- This piece closes the planet carrier of a hip drive. It holds the free ends of three planet pins, so that they don't lean under load.
- Datum: the output axis, and the plane of the carrier's three pillar tops.
- Pillars: 7 mm across, 17.5 mm from the axis, at 60, 180 and 300 degrees, tapped M2.5.
- Pins: 4 mm, 15 mm from the axis, at 0, 120 and 240 degrees, ending 2 mm above the datum. The carrier alone must set their position.
- A thrust shim 10 mm across lies round each pin, against the underside.
- A sun gear 8.7 mm across turns through the middle.
- Room: 45 mm across and 2.3 mm high, inside a fixed housing.
- Load: 16 N m at the output, or 356 N a pin, about half of it here.
- Greased and enclosed. 1,600 a year.

With 2.3 mm of height the piece has to be a flat plate. It is 2 mm thick, and its screw heads are countersunk flush, because anything proud would scrape the housing.

The shims reach from 10 to 20 mm off the axis. A 19 mm bore and a 43 mm outside support them fully, clear the sun, and leave 1 mm to the housing all round.

The pin holes are 4.2 mm. Tight holes would argue with the carrier about where the pins stand, so the plate is screwed down first and the 0.1 mm gap a side is filled with retaining compound. Half a pin's load is 178 N, or 178 / (4 x 2) = 22 MPa on the hole.

The disc is laser-cut from 7075-T6 sheet, its holes are drilled and countersunk in a jig, and tumbling takes off the burrs.

CAD program (build123d, mm):

```python
"""Carrier plate."""

from math import cos, radians, sin
from build123d import *

UP = (Align.CENTER, Align.CENTER, Align.MIN)
CLEARANCE = {2: 2.2, 2.5: 2.7, 3: 3.2, 4: 4.3}
COUNTERSUNK_HEAD = {2.5: 5.6, 3: 6.72}  # ISO 10642
MODULE = 0.5
SUN_TEETH = 15
PLANET_TEETH = 45
ORBIT = MODULE * (SUN_TEETH + PLANET_TEETH) / 2
PLATE_PIN_HOLE = 4.2
PILLAR_R = 17.5
PLATE_D, PLATE_T, PLATE_BORE = 43, 2, 19


def polar(r, angle):
    return r * cos(radians(angle)), r * sin(radians(angle))


def at_level(points, z):
    return Locations(*[(x, y, z) for x, y in points])


PLANET_PINS = [polar(ORBIT, 120 * k) for k in range(3)]
PILLARS = [polar(PILLAR_R, 60 + 120 * k) for k in range(3)]


def countersunk_hole(size, depth, way):
    """A clearance hole from z = 0 along way (1 or -1), with the 90 degree seat of an ISO 10642 head."""
    r, head = CLEARANCE[size] / 2, COUNTERSUNK_HEAD[size] / 2
    with BuildPart(mode=Mode.PRIVATE) as hole:
        with BuildSketch(Plane.XZ):
            Polygon(*[(0, 0), (head, 0), (r, way * (head - r)), (r, way * depth), (0, way * depth)][::way], align=None)
        revolve()
    return hole.part


with BuildPart() as plate:
    Cylinder(PLATE_D / 2, PLATE_T, align=UP)
    Hole(PLATE_BORE / 2)
    with Locations(*PLANET_PINS):
        Hole(PLATE_PIN_HOLE / 2)
    with at_level(PILLARS, PLATE_T):
        add(countersunk_hole(2.5, PLATE_T, -1), mode=Mode.SUBTRACT)

result = plate.part
```
